- Holds one rear side of a crawler's equipment rack to its deck, and is done up by a gloved hand without a tool.
- Datum: the rack's outer face. A sleeve with a 6.6 mm bore runs from there 26 mm inward through the rack's tube, and ends against a 6 mm stainless bar with an M6 thread right through.
- Nothing may stick out behind the bar.
- The front tyre, 265 mm across, has its centre 160.5 mm below the screw's axis and 70 mm ahead of it.
- When the crawler lands on its rack, each screw takes up to 750 N across its axis.
- Wet sewer service; 24 a year.

A gloved hand needs diameter, so the head is a knurled disc of 40 mm, 5 mm thick. A wet glove would slip on a smooth rim, so this one has a straight knurl: 126 grooves at a pitch of 1 mm, each 0.4 mm deep. They run out in the rim's chamfers, and the disc measures 40 mm over the knurl. The tyre allows a radius of about 42 mm, so 20 leaves more than 22 mm. A 14 mm neck, 3 mm long, seats on the rack and keeps the disc off it.

The shank is 32 mm long: 26 through the sleeve and 6 through the bar, which ends it flush with the bar's back. Only the last 12 mm are threaded, and the plain part lies in the sleeve.

The side load crosses the joint between sleeve and bar, where there is thread: 750 N over 20 mm² is 37 MPa. Stainless 303 carries that easily, resists rust, though less well than 304, and turns and knurls cleanly from bar in one piece.

CAD program (CadQuery, mm):

```python
"""Thumb screw."""

import cadquery as cq

DECK_W = 176
RACK_W = 240
THUMB_D = 40
THUMB_T = 5
KNURL_GROOVES = 126  # a pitch of 1 mm round the rim
KNURL_DEPTH = 0.4  # less than the rim's chamfers, in which the grooves run out
THUMB_NECK = 14
THUMB_NECK_L = 3
THUMB_SHANK_L = (RACK_W - DECK_W) / 2


def make_thumb_screw():
    shank = cq.Workplane("XY").circle(6 / 2).extrude(-THUMB_SHANK_L).faces("<Z").edges().chamfer(0.7)
    neck = cq.Workplane("XY").circle(THUMB_NECK / 2).extrude(THUMB_NECK_L)
    rim = cq.Workplane("XY", origin=(0, 0, THUMB_NECK_L)).circle(THUMB_D / 2).extrude(THUMB_T).edges("%CIRCLE").chamfer(0.5)
    grooves = (
        cq.Workplane("XY", origin=(0, 0, THUMB_NECK_L))
        .polarArray(THUMB_D / 2, 180 / KNURL_GROOVES, 360, KNURL_GROOVES)
        .polygon(4, 2 * KNURL_DEPTH)
        .extrude(THUMB_T)
    )  # straight knurl, grooves of 90 degrees
    return rim.cut(grooves).union(neck).union(shank)


result = make_thumb_screw()
```
